Between a welding gun's electrode holder and its slim electrode shank we need an adapter. It passes tip force, current and water, and must come out without damage when worn.

Zero is the holder's lower face, counting downward. The holder has a 1:10 tapered socket, 24.5 mm at the mouth and 25 deep. The shank has a 1:10 taper, 15.75 mm where it enters and 20 long, and enters at 60 mm. Tip force is 6 kN at most, straight along the axis. Current is 10 kA for 0.3 s a spot at 7% duty. A 6 mm plastic tube down the middle brings 4 l/min of water, which returns outside the tube. Spatter flies around it. Yearly need: 1,500.

Self-holding tapers at both ends need no screws, seal the water and seat harder as the gun squeezes. The piece is turned from bar of CuCr1Zr, a hard copper alloy that yields at 400 MPa: a male cone above, a bored one below.

A shoulder 30 mm across starts 2 mm below the holder. The gap leaves the cone room to seat, and lets a forked wedge push the adapter out. From there the outside narrows to 22 mm at the shank's mouth, which keeps the lower end slim near the work. The wall there is thinnest, 3.1 mm, and the shank's cone wedges it open. With a slope of 0.05 and friction of 0.1, 6,000 N on the cone's 927 mm² press with 6,000 / (927 × 0.15) = 43 MPa. That stretches the wall round the mouth with about 134 MPa, a third of the alloy's yield; soft copper would spread. Lengthwise the full force is carried only above the shank, where 6,000 N on 358 mm² is 17 MPa.

The bore is 12 mm. Around the 6 mm tube this leaves 85 mm² for the returning water, several times the tube's own bore, so the adapter hardly throttles it. Behind the shank's taper the bore runs on 3 mm as a relief, so the shank seats on its cone and never on its end.

CAD program (CadQuery, mm):

```python
"""Shank socket. z = 0 is the holder's lower face, and z points down."""

import cadquery as cq


class Taper:
    """A self-holding 1:10 electrode taper, ISO 1089: its gauge diameter and length."""

    def __init__(self, d, length):
        self.d = d
        self.length = length

    @property
    def small(self):
        return self.d - self.length / 10


SOCKET_TAPER = Taper(24.5, 25)


def male_taper(taper):
    """From its small end to 2 outside the socket's mouth, which is z = 0: room to seat, and for the ejector's fork."""
    return [(taper.small / 2, -taper.length), (taper.d / 2 + 0.1, 2)]


CONE_L = 60
SHANK_TAPER = Taper(15.75, 20)
SHANK_SOCKET = [(6, -SOCKET_TAPER.length), *male_taper(SOCKET_TAPER), (15, 2), (15, 14), (11, CONE_L), (SHANK_TAPER.d / 2, CONE_L),
                (SHANK_TAPER.small / 2 - 0.15, CONE_L - SHANK_TAPER.length - 3), (6, CONE_L - SHANK_TAPER.length - 3)]

result = cq.Workplane("XZ").polyline(SHANK_SOCKET).close().revolve(360, (0, 0), (0, 1))
```
